The pilot's camera must tilt while its lens stays in a round, sealed hole. Design its mount. Datum: centre of the ball-shaped body, nose −y, z up, mm.

The lens wears a 17.5 ball, centred at y −26.7, z 34.2; the camera must look from 30 to 55° above level. The camera is 22 wide, with an M2 screw in each side 16.5 behind the ball's centre. Its lens barrel, behind the ball, is 12 in diameter and tilts with it. The hole's axis rises 52° toward the nose. Behind the skin it is a 20.5 bore, with an O-ring that fills it to 1.3 behind the ball's centre and needs backing there. The bore ends 3.3 behind the ball's centre. The body offers four M3 screws from above at x ±17, y −7 and 2, ending in flat bosses at z 38.5. In a crash the 12 g camera pulls with 6 N. Angles should be readable. One per craft, 300 a year.

If the camera turned about its own side screws, the lens would swing out of the hole. So the ball is the pivot, and the screws run in curved slots, 2.4 mm wide, on a 16.5 mm radius about it. The slot ends are the stops at 30 and 55°, and small marks show 30, 45 and 55°.

The slots sit in two 2 mm cheeks, 22.3 mm apart, which the screws clamp against the camera. Feet 5.5 mm thick with M3 inserts hang the cheeks from the crown.

A ring at the front joins them by a 9 mm wide bridge. It is 20.2 mm outside, so it centres in the body's bore, and its 17.7 mm round seat guides the ball with 0.1 mm a side. Its front face backs the O-ring.

With 6 N there is little to carry, so PA12 will do. Cheeks, feet and slanted ring come out as one sintered piece, built on its side so that the layers run along the cheeks.

The model, in CadQuery:

```python
"""Camera bracket. Two cheeks under the crown, and a cradle that centres the lens's ball in the shell's opening at every tilt."""

import math

import cadquery as cq

CROWN_X, CROWN_YS, CROWN_Z = 17, (-7, 2), 38.5  # the screws of the camera's bracket
LENS_RISE = 52
LENS_CENTRE_R = 43.4
LENS_BALL_D = 17.5
GLAND_D = 20.5
GLAND_W = 2.6
GLAND_MOUTH = -3.3
M3_INSERT_D = 4
PRINT_PLAY = 0.3  # between the bridge and the mouth of the body's bore
PLATE_T = 2
POST_D = 7.4
TILTS = (30, 45, 55)
CAMERA_W = 22
CAMERA_SCREW_AT = 16.5
CHEEK_X, TILT_SLOT_W = CAMERA_W / 2 + 0.15, 2.4
CHEEK = [(-28, 28.5), (-20.5, 34.4), (-11, 37), (4, 37), (4, 33), (-5, 25), (-13, 15.5), (-19.5, 17)]
CRADLE_D, CRADLE_SEAT_D, CRADLE_BORE, CRADLE_BACK, BRIDGE_W = GLAND_D - 0.3, LENS_BALL_D + 0.2, 16.9, -4.5, 9

LENS_AXIS = cq.Vector(0, -math.cos(math.radians(LENS_RISE)), math.sin(math.radians(LENS_RISE)))
LENS_CENTRE = LENS_AXIS * LENS_CENTRE_R
LENS_PLANE = cq.Plane(origin=LENS_CENTRE, xDir=(1, 0, 0), normal=LENS_AXIS)
CROWN_BOSSES = [(side * CROWN_X, y) for side in (1, -1) for y in CROWN_YS]


def tilted(radius, tilt):
    """A point of the cheek's plane, at this radius and tilt about the lens."""
    return radius * math.cos(math.radians(tilt)), -radius * math.sin(math.radians(tilt))


# The camera's screw runs in an arc about the lens; its ends are the least and greatest tilt
inner, outer = CAMERA_SCREW_AT - TILT_SLOT_W / 2, CAMERA_SCREW_AT + TILT_SLOT_W / 2
track = (
    cq.Workplane("YZ", origin=(CHEEK_X, LENS_CENTRE.y, LENS_CENTRE.z))
    .moveTo(*tilted(outer, TILTS[0]))
    .threePointArc(tilted(outer, (TILTS[0] + TILTS[-1]) / 2), tilted(outer, TILTS[-1]))
    .tangentArcPoint(tilted(inner, TILTS[-1]), relative=False)
    .tangentArcPoint(tilted(inner, TILTS[0]), relative=False)
    .tangentArcPoint(tilted(outer, TILTS[0]), relative=False)
    .close()
    .extrude(PLATE_T)
)
side = (
    cq.Workplane("YZ", origin=(CHEEK_X, 0, 0))
    .polyline(CHEEK)
    .close()
    .extrude(PLATE_T)
    .edges("|X")
    .filter(lambda e: e.Center().z < 26)
    .fillet(3)
    .cut(track)
)
for tilt in TILTS:
    mark = (
        cq.Workplane("YZ", origin=(CHEEK_X + PLATE_T, LENS_CENTRE.y, LENS_CENTRE.z))
        .transformed(rotate=(0, 0, -tilt))
        .center(CAMERA_SCREW_AT + 3.8, 0)
        .rect(2, 0.6)
        .extrude(-0.4)
    )
    side = side.cut(mark)

crown = cq.Workplane("XY", origin=(CROWN_X, sum(CROWN_YS) / 2, CROWN_Z))
post_l, web_w = CROWN_YS[1] - CROWN_YS[0], CROWN_X - CHEEK_X - PLATE_T / 2
post = crown.slot2D(post_l + POST_D, POST_D, 90).extrude(-5.5)
web = cq.Workplane(crown.plane).center(-web_w / 2, 0).rect(web_w, post_l).extrude(-5.5)
side = side.union(post.union(web))

cradle = (
    cq.Workplane(LENS_PLANE)
    .workplane(offset=CRADLE_BACK)
    .circle(CRADLE_D / 2)
    .extrude(-GLAND_W / 2 - CRADLE_BACK)
)
bridge = (
    cq.Workplane(LENS_PLANE)
    .workplane(offset=GLAND_MOUTH - PRINT_PLAY)
    .rect(2 * (CHEEK_X + PLATE_T), BRIDGE_W)
    .extrude(-(PLATE_T + 0.5))
)
bracket = (
    bridge.union(side)
    .union(side.mirror("YZ"))
    .union(cradle)
    .cut(cq.Workplane(LENS_PLANE).sphere(CRADLE_SEAT_D / 2))
    .cut(cq.Workplane(LENS_PLANE).circle(CRADLE_BORE / 2).extrude(-8))
    .copyWorkplane(cq.Workplane("XY", origin=(0, 0, CROWN_Z)))
    .pushPoints(CROWN_BOSSES)
    .hole(M3_INSERT_D, 6)
)

result = bracket
```
